We need a cover for the brake and encoder on the tail of a wheel motor. The motor rides on a swinging leg beside the chassis, in spray and gravel; the cover carries no other load.

Work from the motor's end face and axis, with 0 degrees pointing away from the leg's pivot. Angles run clockwise as you look at the face. The face has a raised rim, 89.95 mm across and 2 mm high, for centring. M4 threads lie on a 112 mm circle at 20, 110, 200 and 290 degrees. Four M6 screw heads, 10 mm across, stand on the same circle at 45, 135, 225 and 315 degrees.

The contents are up to 84 mm across and reach 26 mm from the face. At 0 degrees the brake has a lug for its hand release: 14 mm wide, from 2.5 to 17 mm off the face, reaching 50 mm from the axis. The release's 6 mm shaft runs on from the lug, 10 mm off the face, to a paddle 66 mm from the axis. Two thin leads leave towards the pivot through a 14 mm grommet. Chassis screw heads pass by, so stay within 30 mm of the face. Make four a year.

Only 4 mm lies between the contents and the passing screw heads, and the cover has to fit in it. I turn a cup from 6061 aluminium, 29 mm deep overall with a 2 mm end wall. That leaves 1 mm inside and at least 1 mm outside. Metal keeps so thin a wall stiff against gravel.

The bore is 90 mm, which fits the motor's rim with 0.05 mm of play and centres the cap. The side wall is 3 mm. A flange 126 mm across and 4 mm thick takes the four M4 screws, and four 11 mm holes let it pass over the M6 heads.

For the brake's lug I mill a slot 14.5 mm wide, open at the flange and 17.25 mm deep. The cap therefore slides straight on, and the lug fills the slot behind it but for 0.25 mm at its sides and end and 0.5 mm at the motor's rim. Spray would get in there, and through the grommet, whose 11 mm bore holds leads of only 3 and 4 mm. So I bed the lug on all four sides in neutral-cure silicone as the cap goes on, and then fill the grommet with it round the leads. Keep it off the release's shaft, which has to turn. Whoever takes the cap off cuts the silicone and renews it. The 14 mm lead hole is drilled through the side wall opposite, 18 mm from the face. Turning takes two set-ups, and the holes and slot follow on the mill.

The part in FreeCAD (millimetres):

```python
"""Motor cap. The motor's end face lies at z = 143 and the cap's closed end at z = 114; 0 degrees is +x, and angles run towards +y."""

import math
import FreeCAD as App
import Part
from FreeCAD import Vector

UP = Vector(0, 0, 1)
AFT = Vector(1, 0, 0)
CLEAR = {3: 3.4, 4: 4.5, 5: 5.5, 6: 6.6, 8: 9, 10: 11}
COUNTERBORE = {3: 6.5, 4: 8, 5: 10, 6: 11, 8: 14, 10: 18}


def ring_of(count, circle, z, first=0):
    return [Vector(circle / 2 * math.cos(a), circle / 2 * math.sin(a), z) for a in (math.radians(first + 360 * k / count) for k in range(count))]


def mate(holes, z):
    """The places of those holes on the face at z of the next piece."""
    return [Vector(p.x, p.y, z) for p in holes]


ARM_IN = 168
MOTOR_CAP_D = 96
SHIELD_HOLES = ring_of(4, 112, 143, 45)
RELEASE_LUG, RELEASE_NOTCH = (50, 7, 126, 140.5), (56, 0, 38, 14.5)  # the brake's lug: reach, half width and its ends in z; the cap's notch for it: middle in x and y, length and width
MOTOR_CAP_PROFILE = [(0, 114), (MOTOR_CAP_D, 114), (MOTOR_CAP_D, 139), (126, 139), (126, 143), (90, 143), (90, 116), (0, 116)]
MOTOR_CAP_HOLES = ring_of(4, 112, 139, 20)
MOTOR_CAP_RELIEFS = mate(SHIELD_HOLES, 139)
LEAD_HOLE = 14  # its grommet is filled with silicone round the leads
CAP_LEAD_HOLE = Vector(-MOTOR_CAP_D / 2 - 1, 0, 125)  # starts 1 mm outside the wall


def broken(profile, edge=0.5):
    """A lathe profile in the XZ plane, its square outside corners chamfered."""
    points, out = [Vector(d / 2, 0, z) for d, z in profile], []
    for a, b, c in zip([points[-1], *points], points, [*points[1:], points[0]]):
        size = min(edge, (b - a).Length / 3, (c - b).Length / 3)
        before, after = (b - a).normalize(), (c - b).normalize()
        if b.x and before.cross(after).y < -0.9:
            out += [b - before * size, b + after * size]
        else:
            out.append(b)
    return out


def turn(profile, edge=0.5):
    points = broken(profile, edge)
    face = Part.Face(Part.makePolygon([*points, points[0]]))
    return face.revolve(Vector(0, 0, 0), Vector(0, 0, 1), 360)


RELEASE_NOTCH_FLOOR = RELEASE_LUG[2] - 0.25  # the lug is bedded in silicone

x, y, length, width = RELEASE_NOTCH
cutters = [Part.makeBox(length, width, ARM_IN - RELEASE_NOTCH_FLOOR, Vector(x - length / 2, y - width / 2, RELEASE_NOTCH_FLOOR))]
cutters += [Part.makeCylinder(CLEAR[4] / 2, 4, p, UP) for p in MOTOR_CAP_HOLES]
cutters += [Part.makeCylinder(COUNTERBORE[6] / 2, 4, p, UP) for p in MOTOR_CAP_RELIEFS]
cutters.append(Part.makeCylinder(LEAD_HOLE / 2, 7, CAP_LEAD_HOLE, AFT))

result = turn(MOTOR_CAP_PROFILE).cut(cutters)
Part.show(result)
```
